One piece a year is needed for the base of a haptic arm, used indoors.

- It ties two lift towers together and holds the front half of the pedestal on which the arm turns.
- Datum: y = 0 midway between the towers, x = 0 on the board's centreline, positive to the rear. The underside rests on all supports at one level.
- Tower feet: 38 thick, centred at y ±259, reaching back to x = 23. Countersunk 4 x 60 wood screws at x -23 and 5; the bearers take the same screws.
- Two cross bearers, 38 thick, centred at y -337 and 539, are screwed down to a cart; the tower feet only stand on it.
- Both posts' rear faces touch the front edge at x = -44.5; another board begins at x = 44.5.
- Pedestal: two M6 studs at x -22, y -126 and -6, with nuts above and below.
- Load: a push on the raised arm pulls this row of studs up with 475 N.

The board must fill an 89 mm gap and bridge 876 mm between the bearers, with the pull off centre. A 38 x 89 spruce stud laid flat fits the gap as sold.

**Strength.** Only the bearers hold the board down. 475 N acts 271 mm from one and 605 mm from the other, giving 89 N m. The section has 89 x 38² / 6 = 21,400 mm³, less a stud hole, so about 4.5 MPa. Spruce carries several times that.

**Length.** 914 mm covers both bearers fully and ends flush with their outer faces.

**Holes.**
- Two 4.5 mm countersunk holes over each bearer, at x ±22, keep the board from twisting and hold it down against the pull. The nearer bearer takes 475 x 605 / 876 = 328 N, all of it on the front screw, which is in line with the studs. With 22 mm of its length in spruce, that screw draws out at about 1 kN, so it holds.
- Two more over each tower foot tie the towers directly to the board. The heads sit flush.
- The pedestal gets plain 6.6 mm through holes, because nuts on both sides clamp the wood and the studs need no thread in timber.

Sawing to length and drilling in a jig is all the work.

The part in OpenSCAD (millimetres):

```openscad
// Middle deck board.

$fn = 96;
eps = 0.01;

STUD_T = 38;
STUD_W = 89;
STUD_R = 3;
TOWER_Y = 240;  // inner face of each tower
DECK_NEAR = -356;
DECK_FAR = 558;
DECK_SCREW_X = 22;  // each side of a board's middle
FOOT_DECK_X = [66, 94];  // screws from the deck into each foot block
CLEAR_4 = 4.5;  // clearance holes by thread
CLEAR_6 = 6.6;
COUNTERSINK = 8;
BASE_X = 127;
BASE_Y = -66;
PEDESTAL_BOLTS = 120;

BEARER_Y = [DECK_NEAR + STUD_T / 2, DECK_FAR - STUD_T / 2];
BOARD_X = STUD_W;  // the board's middle, behind the posts

// A hole down through the board from its top face.
module hole(d) {
    translate([0, 0, -1])
        cylinder(d = d, h = STUD_T + 2);
}

module deck_screw() {
    hole(CLEAR_4);
    translate([0, 0, STUD_T - COUNTERSINK / 2])
        cylinder(r1 = 0, r2 = COUNTERSINK / 2 + eps, h = COUNTERSINK / 2 + eps);
}

module timber() {
    translate([0, DECK_FAR, STUD_T / 2])
        rotate([90, 0, 0])
            linear_extrude(DECK_FAR - DECK_NEAR)
                offset(r = STUD_R)
                    square([STUD_W - 2 * STUD_R, STUD_T - 2 * STUD_R], center = true);
}

difference() {
    timber();

    for (y = BEARER_Y, k = [-1, 1])
        translate([k * DECK_SCREW_X, y, 0])
            deck_screw();

    for (j = [-1, 1])
        translate([BASE_X - PEDESTAL_BOLTS / 2 - BOARD_X, BASE_Y + j * PEDESTAL_BOLTS / 2, 0])
            hole(CLEAR_6);

    for (x = FOOT_DECK_X, side = [-1, 1])
        translate([x - BOARD_X, side * (TOWER_Y + STUD_T / 2), 0])
            deck_screw();
}
```
